- Joins three rotor arms, two rails and the nose equipment of a spraying drone. 20,000 a year.
- Datum: aircraft centre at ground level; x left, y aft, z up, in mm.
- Rails: 20 wide, centred at x ±155, tops at z 520; upright M6 screws at y −166 and −128.
- Side arm forks: 42 high, tops at z 604, entering from below. M5 screws at (±174.3, −207), (±184.8, −176.7), (±213.8, −218.4).
- Nose fork: 42 wide, top at z 585; M5 at x ±11, y −254 and −286.
- A tie plate lies under the side forks at z 562; M5 at (±28, −238).
- Pump bulkhead: M5 at (±134, −224), z 543.
- Circuit board on top: screws at x ±75, y −148 and −120. Its 4.5 mm leads run down and out to the arms.
- Flight controller ahead of the board: screws at x ±39, y −199.
- Hood over both: screws at (±106, −117) and (±98, −168).
- Two satellite antennas, centred at (±163, −199), stand at z 613: screws at x ±157, y −181 and −217; leads down at (±150, −200).
- Tank behind: front face at y −104.5, sides at x ±177.
- Each rotor lifts 132 N, 645 mm outside (±228, −217) or 390 mm ahead of y −308.
- Outdoors, in rain and pesticide mist.

A side rotor puts 132 × 0.645 = 85 N m into its fork, and eighteen screw seats must stay in line, so I want one deep shell rather than a plate with brackets. At 20,000 a year I mould it in glass-filled nylon.

It is open downward, so the forks rise into pockets and bear under the deck. The shell is 3 mm thick with 3° of draft on its main walls. Ribs of 2.4 mm and webs of 3 mm tie the seats together, with 1.5 mm radii along their roots.

Nylon creeps under a screw head. Each structural screw therefore has a well with a 5 mm floor and a moulded hole for a pressed-in steel limiter, which carries the clamping force.

Six more wells would fail in the rain if they stayed open. Those of the bulkhead's screws are 63 mm deep, open to the sky and without a drain, so water and pesticide would stand on the steel. The hood's front grille opens right over the nose fork's pair at y −254, 21 mm deep, and rain that enters there can run on into the tie plate's pair, 44 mm deep. I therefore shut each with a flush push-in plug, like the 17 mm plugs of the rail wells: for a 14.7 mm mouth at the bulkhead's screws, 13.5 mm at the nose fork's and 14.2 mm at the tie plate's. The plugs are bought, and go in once the screws are tight; the four under the hood go in before it.

Thrust stretches the lower edges of the webs, just where the leads must pass. Their openings are arches, 20 mm wide and 15.5 high with 9 mm radii, since square corners would concentrate the stress. Small posts moulded on the deck lift the circuit board 5 mm clear of any water.

The part in CadQuery (millimetres):

```python
"""Front frame."""

import math
import cadquery as cq

FRONT_ROOT, NOSE_ROOT = (228, -217, 583), (0, -308, 562)
FRONT_SWEEP = 19
FORK_L = 62
FORK_BACK = -23
FORK_EDGE = 35
FORK_HALF = 21
FORK_CORNER = 6
CHEEK_HOLES = [(-54, -8), (-54, 24), (-13, -6)]
BACK_HOLES = [(x, z) for x in (-54, -22) for z in (-11, 11)]
RAIL_X = 155
RAIL_TOP = 520
NUT_BAR_PITCH = 38
NUT_BAR_Y = -147
FRONT_BOLTS = (NUT_BAR_Y - NUT_BAR_PITCH / 2, NUT_BAR_Y + NUT_BAR_PITCH / 2)
FRAME_WALL = 3
FRAME_DRAFT = 3
ROOT_R = 1.5
WELL_FLOOR = 5
FRONT_DECK = 611
LIMITERS, LIMITER_GRIP = {5: (8, 12, 1), 6: (9, 14, 1.5)}, 0.1  # by screw: body, flange and its thickness; screws clamp these, not the nylon
FRONT_BELT, SHOULDER_LEAN, SHOULDER_STEPS = 570, 1.5, (0, 15, 30, 45, 60, 75, 88)
BELT_PLAN = [(50, -269, 200), (217, -245, 5), (234, -195, 5), (201, -162, 30), (198, -108, 8)]
DECK_PLAN = [(50, -229.5, 200), (217.5, -235.5, 5), (228.5, -202.5, 5), (188.5, -165.5, 30), (183.5, -108, 9)]
FRONT_RIM = [(260, 563), (58, 542)]
WEDGE_ROWS = [(-308, 27, 590, 14), (-259, 52, FRONT_DECK, 6), (-214, 66, FRONT_DECK, 12)]  # y, half width at the belt line, top, edge radius
HAUNCH_PLAN = [(178, -152, 11), (201.5, -152, 11), (201.5, -50, 11), (178, -50, 11)]
HAUNCH_SIDE = [(-162, 593), (-116, 610, 40), (-46, 554)]
RTK_AT, RTK_HOLES, RTK_LEAD, RTK_Z = (163, -199), [(-6, 18), (-6, -18)], (150, -200), FRONT_DECK + 2
HOOD_HOLES = [(s * x, y) for s in (1, -1) for x, y in ((106, -117), (98, -168))]
POWER_HOLES = [(x, y) for x in (-75, 75) for y in (-14, 14)]
POWER_POST = 5
FRONT_POWER_Y = -134
CONTROLLER_Y = -196
CONTROLLER_SIZE = (62, 60, 17)
CONTROLLER_EARS = [(-39, -3), (39, -3)]
FRONT_FLOOR_BOLT = (28, -238)
FRONT_SLOT = (62, -170)
POWER_SLOT = 90
ENTRY_SIZE = (16, 36)
NOTCH_W, NOTCH_H, NOTCH_DRAFT, FRONT_NOTCH_R = 19, 16, 2, 9  # thrust stretches the front webs' lower edges, so their cable notches are arches
BULKHEAD_Z = (420, 543)
BULKHEAD_BOLT = (134, -224)
SIDES = (1, -1)
UP = (0, 0, 1)
XY, YZ, XZ = (cq.Plane.named(name) for name in ("XY", "YZ", "XZ"))


def tan(degrees):
    return math.tan(math.radians(degrees))


def spot(place, *point):
    """Where a point of a placed piece lies."""
    return cq.Vector(*(place * cq.Location(cq.Vector(*point))).toTuple()[0])


def both(half):
    """Corners of an outline that is symmetric about x = 0."""
    return [*half, *((-c[0], *c[1:]) for c in reversed(half))]


def oblong(w, h, r=0, x=0, y=0):
    return [(x + i * w / 2, y + j * h / 2, r) for i, j in ((-1, -1), (1, -1), (1, 1), (-1, 1))]


def group(shapes):
    return cq.Workplane().newObject(list(shapes))


def outline(corners, inset=0):
    """The face inside corners (x, y) or (x, y, radius), moved in by inset."""
    if sum(a[0] * b[1] - a[1] * b[0] for a, b in zip(corners, [*corners[1:], corners[0]])) < 0:
        corners = corners[::-1]
    points, runs = [cq.Vector(c[0], c[1], 0) for c in corners], []
    for k, corner in enumerate(corners):
        u, v = (points[k] - points[k - 1]).normalized(), (points[(k + 1) % len(points)] - points[k]).normalized()
        turn, inward = math.atan2(u.cross(v).z, u.dot(v)), cq.Vector(-u.y - v.y, u.x + v.x, 0).normalized()
        tip = points[k] + inward * (inset / math.cos(turn / 2))
        if len(corner) > 2 and corner[2]:
            r = max(corner[2] - math.copysign(1, turn) * inset, 0.4)
            reach = r * math.tan(abs(turn) / 2)
            runs.append([tip - u * reach, tip + inward * math.copysign(r / math.cos(turn / 2) - r, turn), tip + v * reach])
        else:
            runs.append([tip])
    edges = []
    for run, following in zip(runs, [*runs[1:], runs[0]]):
        if len(run) > 1:
            edges.append(cq.Edge.makeThreePointArc(*run))
        edges.append(cq.Edge.makeLine(run[-1], following[0]))
    return cq.Face.makeFromWires(cq.Wire.assembleEdges(edges))


def drafted(corners, z0, z1, draft=1.0, inset=0):
    """The outline raised from z0 to z1, narrowing by draft."""
    ends = [outline(corners, inset + abs(z - z0) * tan(draft)).outerWire().moved(cq.Location(cq.Vector(0, 0, z))) for z in (z0, z1)]
    return cq.Solid.makeLoft(ends, True)


def prism(corners, z0, z1, inset=0, on=XY):
    face = outline(corners, inset).moved(cq.Location(cq.Vector(0, 0, z0)))
    return cq.Solid.extrudeLinear(face, cq.Vector(0, 0, z1 - z0)).moved(cq.Location(on))


def block(x0, x1, y0, y1, z0, z1):
    return cq.Solid.makeBox(x1 - x0, y1 - y0, z1 - z0, cq.Vector(x0, y0, z0))


def rod(a, b, d, draft=0):
    """A cylinder of diameter d at a, which narrows by draft toward b."""
    start = cq.Vector(a)
    run = cq.Vector(b) - start
    if draft:
        return cq.Solid.makeCone(d / 2, d / 2 - run.Length * tan(draft), run.Length, start, run)
    return cq.Solid.makeCylinder(d / 2, run.Length, start, run)


def pins(points, z0, z1, d, draft=0):
    """Bosses or holes at points, of diameter d at z0."""
    return [rod((*p, z0), (*p, z1), d, draft) for p in points]


def rib(a, b, root, tip, t=2.4, draft=0.6):
    """A wall from a to b, t thick at its root."""
    run = cq.Vector(*b) - cq.Vector(*a)
    wall = drafted(oblong(run.Length, t, x=run.Length / 2), root, tip, draft)
    return wall.moved(cq.Location(cq.Plane((*a, 0), run, UP)))


def rib_root(a, b, ceiling, t=2.4):
    """The radii in which a rib from a to b runs out into the ceiling."""
    run, foot = cq.Vector(*b) - cq.Vector(*a), t / 2 + ROOT_R
    section = both([(t / 2 - 0.2, ceiling - ROOT_R - 0.5), (t / 2 - 0.1, ceiling + 0.05, ROOT_R), (foot + 0.3, ceiling + 0.1), (foot + 0.3, ceiling + 0.8)])
    return prism(section, 0.2, run.Length - 0.2, on=cq.Plane((*a, 0), cq.Vector(*UP).cross(run), run))


SIDE_ROOTS = [
    (cq.Location(cq.Vector(*FRONT_ROOT), cq.Vector(*UP), -FRONT_SWEEP), 1),
    (cq.Location(cq.Vector(-FRONT_ROOT[0], *FRONT_ROOT[1:]), cq.Vector(*UP), 180 + FRONT_SWEEP), -1),
]
NOSE = cq.Location(cq.Vector(*NOSE_ROOT), cq.Vector(*UP), -90)


def side_fork_room(root, side):
    """The room that the frame leaves for a side fork and its swinging knuckle, open below."""
    plan = [(x, side * y) for x, y in ((-FORK_L - 0.5, FORK_BACK - 0.3), (20, FORK_BACK - 0.3), (20, 48), (-48, 48), (-52, FORK_EDGE + 0.5), (-FORK_L - 0.5, FORK_EDGE + 0.5))]
    room = drafted(plan, FORK_HALF + 3, -70, -FRAME_DRAFT)
    return room.intersect(block(-90, 50, -80, 80, -100, FORK_HALF)).clean().moved(root)


def nose_fork_room():
    """The room that the frame leaves for the nose fork, open below."""
    section = both([(FORK_HALF + 2.6, -110), (FORK_HALF + 0.3, -FORK_BACK, FORK_CORNER - 0.5)])
    room = prism(section, -80, 19, on=YZ)
    return room.intersect(drafted(oblong(FORK_L + 22, 60, x=10 - FORK_L / 2), 1 - FORK_BACK, -111, -1)).clean().moved(NOSE)


def screw_wells(seats, top, screw=5):
    """Counterbores from above, each with a floor for its limiter's flange."""
    d = LIMITERS[screw][1] + 0.9 + 2 * tan(0.8)
    return [rod((seat.x, seat.y, seat.z + WELL_FLOOR), (seat.x, seat.y, top), d, -0.8) for seat in seats]


def limiter_hole(screw=5):
    return LIMITERS[screw][0] - LIMITER_GRIP


def screw_ways(seats, d):
    return [rod(seat + cq.Vector(0, 0, WELL_FLOOR + 1), seat - cq.Vector(0, 0, 2), d) for seat in seats]


def well_bosses(seats, top, spare=0, screw=5):
    return [rod(seat - cq.Vector(0, 0, spare), (seat.x, seat.y, top), LIMITERS[screw][1] + 5.7, -0.8) for seat in seats]


def seats_at(points, z):
    return [cq.Vector(s * x, y, z) for s in SIDES for x, y in points]


def paired(ribs):
    return [((s * a, b), (s * c, d)) for s in SIDES for a, b, c, d in ribs]


def cable_notches(points, rim, r=0):
    """Ways for the leads in the lower edges of webs, with corners of radius r."""
    section = both([(NOTCH_W / 2 + (NOTCH_H + 1) * tan(NOTCH_DRAFT), -1), (NOTCH_W / 2, NOTCH_H, r)])
    return [prism(section, -4, 4, on=YZ).moved(cq.Location(cq.Vector(s * x, y, rim))) for s in SIDES for x, y in points]


def board_posts(y):
    return [(a, y + b) for a, b in POWER_HOLES]


def power_slots(y, deck):
    return [drafted(oblong(*ENTRY_SIZE, 4, s * POWER_SLOT, y), deck - 5, deck + 1, 1) for s in SIDES]


FRONT_RAIL_SEATS = seats_at([(RAIL_X, y) for y in FRONT_BOLTS], RAIL_TOP)
BULKHEAD_SEATS = seats_at([BULKHEAD_BOLT], BULKHEAD_Z[1])
FRONT_FLOOR = FRONT_ROOT[2] - FORK_HALF
FLOOR_SEATS = seats_at([FRONT_FLOOR_BOLT], FRONT_FLOOR)
RTK_SCREWS = [(s * (RTK_AT[0] + x), RTK_AT[1] + y) for s in SIDES for x, y in RTK_HOLES]
DECK_SEATS = [spot(root, x, side * y, FORK_HALF) for root, side in SIDE_ROOTS for x, y in CHEEK_HOLES]
DECK_SEATS += [spot(NOSE, x, z, -FORK_BACK) for x, z in BACK_HOLES]


def waterline(degrees, wall):
    """The front member's plan, so far round its shoulders."""
    share, rise = 1 - math.cos(math.radians(degrees)), math.sin(math.radians(degrees)) / math.sin(math.radians(SHOULDER_STEPS[-1]))
    corners = [tuple(b + (d - b) * (0.75 * share + 0.25 * rise) for b, d in zip(*pair)) for pair in zip(BELT_PLAN, DECK_PLAN)]
    height = FRONT_BELT + (FRONT_DECK - wall - FRONT_BELT) * rise
    return outline(both(corners), wall + SHOULDER_LEAN * rise).outerWire().moved(cq.Location(cq.Vector(0, 0, height)))


def nose_wedge(wall):
    """Runs forward from the deck and slopes down over the nose fork."""
    low, slope, sections = RAIL_TOP - bool(wall), tan(FRAME_DRAFT), []
    for k, (y, half, top, r) in enumerate(WEDGE_ROWS):
        corners = both([(half + (FRONT_BELT - low + 9) * slope - 1.1 * wall, low - 9), (half - (top - FRONT_BELT) * slope - 1.1 * wall, top - wall, max(r - wall, ROOT_R))])
        place = cq.Location(cq.Vector(0, y + wall * (k == 0), FRONT_RIM[1][1]), cq.Vector(1, 0, 0), 90 - FRAME_DRAFT * (k == 0))
        sections.append(outline(corners).outerWire().moved(place * cq.Location(cq.Vector(0, -FRONT_RIM[1][1], 0))))
    return cq.Solid.makeLoft(sections, True).intersect(block(-99, 99, -330, -200, low, 630)).clean()


def haunch(wall):
    """Falls from the left shoulder to the rail, beside the tank."""
    low = RAIL_TOP - bool(wall)
    side = prism([(HAUNCH_SIDE[0][0], 500), *HAUNCH_SIDE, (HAUNCH_SIDE[-1][0], 500)], 150, 250, wall, YZ)
    solid = drafted(HAUNCH_PLAN, low, FRONT_DECK, 1, wall).intersect(side).clean().Solids()[0]
    crown = [face for face in solid.Faces() if face.normalAt().z > 0.5]
    rim = [edge for face in crown for edge in face.Edges() if sum(any(edge.isSame(e) for e in other.Edges()) for other in crown) == 1]
    return solid.fillet(7.5 - wall, rim)


def front_frame_body(wall=0):
    flank = haunch(wall)
    return (
        cq.Workplane(obj=cq.Solid.makeLoft([waterline(degrees, wall) for degrees in SHOULDER_STEPS]))
        .union(group([drafted(both(BELT_PLAN), FRONT_BELT, RAIL_TOP - bool(wall), -FRAME_DRAFT, wall)]))
        .union(group([nose_wedge(wall), flank, flank.mirror("YZ")]))
    )


def front_frame_wells():
    """What the upper half of the mould forms in the front member."""
    seats = DECK_SEATS + BULKHEAD_SEATS + FLOOR_SEATS  # push-in plugs shut the wells of the bulkhead, the tie plate and the nose fork's rear pair
    pilots = pins(HOOD_HOLES + RTK_SCREWS, RTK_Z + 1, FRONT_DECK - 8.2, 2.45, 0.5) + pins(FRONT_POSTS, FRONT_DECK + POWER_POST + 1, FRONT_DECK - 4.5, 2.4, 0.5)
    return screw_wells(seats, RTK_Z + 1) + screw_ways(seats, limiter_hole()) + screw_wells(FRONT_RAIL_SEATS, RTK_Z + 1, 6) + screw_ways(FRONT_RAIL_SEATS, limiter_hole(6)) + pilots


FRONT_POSTS = board_posts(FRONT_POWER_Y) + [(x, CONTROLLER_Y + y) for x, y in CONTROLLER_EARS]
FRONT_RIBS = [((-175, -159), (175, -159)), ((-156, -208), (156, -208)), ((0, -243), (0, -107))] + paired([(112, -265, 112, -107), (52, -208, 100, -264), (52, -159, 72, -107)])
FRONT_WEBS = paired([(26, -307, 26, -107), (134, -255, 134, -107), (RAIL_X, -250, RAIL_X, FRONT_BOLTS[0])])
FRONT_NOTCHES = [(26, -145), (134, -185), (RAIL_X, -192)]
BACK_WALL = [(s * 172, DECK_PLAN[-1][1] - SHOULDER_LEAN - FRAME_WALL / 2) for s in SIDES]
CONTROLLER_PEG = (14, CONTROLLER_Y - CONTROLLER_SIZE[1] / 2 - 3.8)


def peg_core():
    return rod((*CONTROLLER_PEG, FRONT_DECK - 4), (*CONTROLLER_PEG, FRONT_DECK + POWER_POST - 2.5), 3, 1)


def make_front_frame():
    under, ceiling, spines = FRONT_DECK - 1, FRONT_DECK - FRAME_WALL, paired([(RAIL_X, FRONT_BOLTS[0], RAIL_X, -107)])
    inside = [rib(a, b, under, 580) for a, b in FRONT_RIBS] + well_bosses(DECK_SEATS, under, 1) + well_bosses(FRONT_RAIL_SEATS, under, screw=6) + well_bosses(BULKHEAD_SEATS + FLOOR_SEATS, under)
    inside += pins(HOOD_HOLES + RTK_SCREWS, under, FRONT_DECK - 10, 7, 1) + pins(FRONT_POSTS, under, FRONT_DECK - 6.5, 7, 1)
    inside += [rib(a, b, under, RAIL_TOP + 4, 3.4, 0.5) for a, b in spines] + [rib(a, b, under, FRONT_FLOOR + 0.5, 3, 0.5) for a, b in FRONT_WEBS]
    inside += [rib_root(a, b, ceiling, t) for ribs, t in ((FRONT_RIBS, 2.4), ([*FRONT_WEBS, BACK_WALL], 3), (spines, 3.4)) for a, b in ribs]
    stiffening = cq.Workplane(obj=inside[0].fuse(*inside[1:])).intersect(front_frame_body(FRAME_WALL / 2))

    rtk_rings = (
        cq.Workplane("XY", origin=(0, 0, under - 1))
        .pushPoints([(s * RTK_AT[0], RTK_AT[1]) for s in SIDES])
        .circle(48 / 2)
        .circle(30 / 2)
        .extrude(RTK_Z - under + 1)
    )
    cable_ways = [drafted(oblong(30, 16, 6, s * FRONT_SLOT[0], FRONT_SLOT[1]), FRONT_DECK - 5, FRONT_DECK + 1, 1) for s in SIDES]
    rtk_leads = pins([(s * RTK_LEAD[0], RTK_LEAD[1]) for s in SIDES], FRONT_DECK - 5, RTK_Z + 1, 7, 1)

    return (
        front_frame_body()
        .cut(front_frame_body(FRAME_WALL))
        .union(stiffening)
        .cut(group(cable_notches(FRONT_NOTCHES, FRONT_FLOOR, FRONT_NOTCH_R)))
        .union(group(pins([*FRONT_POSTS, CONTROLLER_PEG], under, FRONT_DECK + POWER_POST, 6.8, 1)))
        .union(rtk_rings)
        .cut(group([prism(both([(FRONT_RIM[0][0], 500), *FRONT_RIM]), 236, 320, on=XZ)]))
        .cut(group([*(side_fork_room(root, side) for root, side in SIDE_ROOTS), nose_fork_room()]))
        .cut(group(cable_ways))
        .cut(group(power_slots(FRONT_POWER_Y, FRONT_DECK) + rtk_leads))
        .cut(group([*front_frame_wells(), peg_core()]))
    )


result = make_front_frame()
```
